Spray nozzles hang below four of a drone's motors, each on a stem that holds it to one side. The hose runs separately. Design one stem for all four. Datum: the mouth of the socket under the motor, on its axis.

- The socket is vertical, 18.1 mm in bore and 17.5 mm deep. An M4 screw enters from one side, 8 mm above the mouth.
- The nozzle's saddle is level, 18 mm in bore and 22 mm long, and clamps round the stem. Its centre is 58 mm below the mouth and 70 mm to the side.
- Seen from the screw, the nozzle points directly away on two motors, and 120 degrees to either side of that on the others.
- Nozzle and tip weigh 50 g; landings reach 9 g.
- Constant spray, frequent rinsing.
- 4,000 a year.

Socket and saddle both want an 18 mm pipe, one upright and one level, so a single bent tube does it without a joint. The load is slight: 50 g at 9 g is 4.4 N. A 1 mm wall is ample.

The bend has a 46 mm radius on its centreline. That leaves 29.5 mm straight at the top for the socket and 42 mm straight at the foot, where the 22 mm saddle sits with room at both ends. The outer side stretches by about 9 / 46 = 20 percent. Fully hardened 6061 would crack at that, so the tube is bent in the softer T4 state and then aged to T6.

Three 4.1 mm holes, 120 degrees apart, are drilled at the screw's height. One faces away from the level leg and the others lie to either side. The hole chosen at assembly sets the direction, so one part serves all four motors. It is anodised last.

The model, in CadQuery:

```python
"""Nozzle stem. The socket's mouth is at z = -47, and the level leg points to +x."""

import cadquery as cq

RIVET_HOLE = 4.1
STEM_SEAT = -29.5
STEM_KEY = -39
LEG_D = 18
LIGHT_WALL = 1
STEM_Z = -105
STEM_BEND = 46
STEM_REACH = 88

path = (
    cq.Workplane("XZ")
    .moveTo(0, STEM_SEAT)
    .lineTo(0, STEM_Z + STEM_BEND)
    .tangentArcPoint((STEM_BEND, STEM_Z), relative=False)
    .lineTo(STEM_REACH, STEM_Z)
)

stem = (
    cq.Workplane("XY", origin=(0, 0, STEM_SEAT))
    .circle(LEG_D / 2)
    .circle(LEG_D / 2 - LIGHT_WALL)
    .sweep(path)
)

rivet_hole = cq.Workplane("YZ", origin=(LEG_D / 2 - 3, 0, STEM_KEY)).circle(RIVET_HOLE / 2).extrude(4)
for a in (60, 180, 300):  # one for each way that it may point
    stem = stem.cut(rivet_hole.rotate((0, 0, 0), (0, 0, 1), a))

result = stem
```
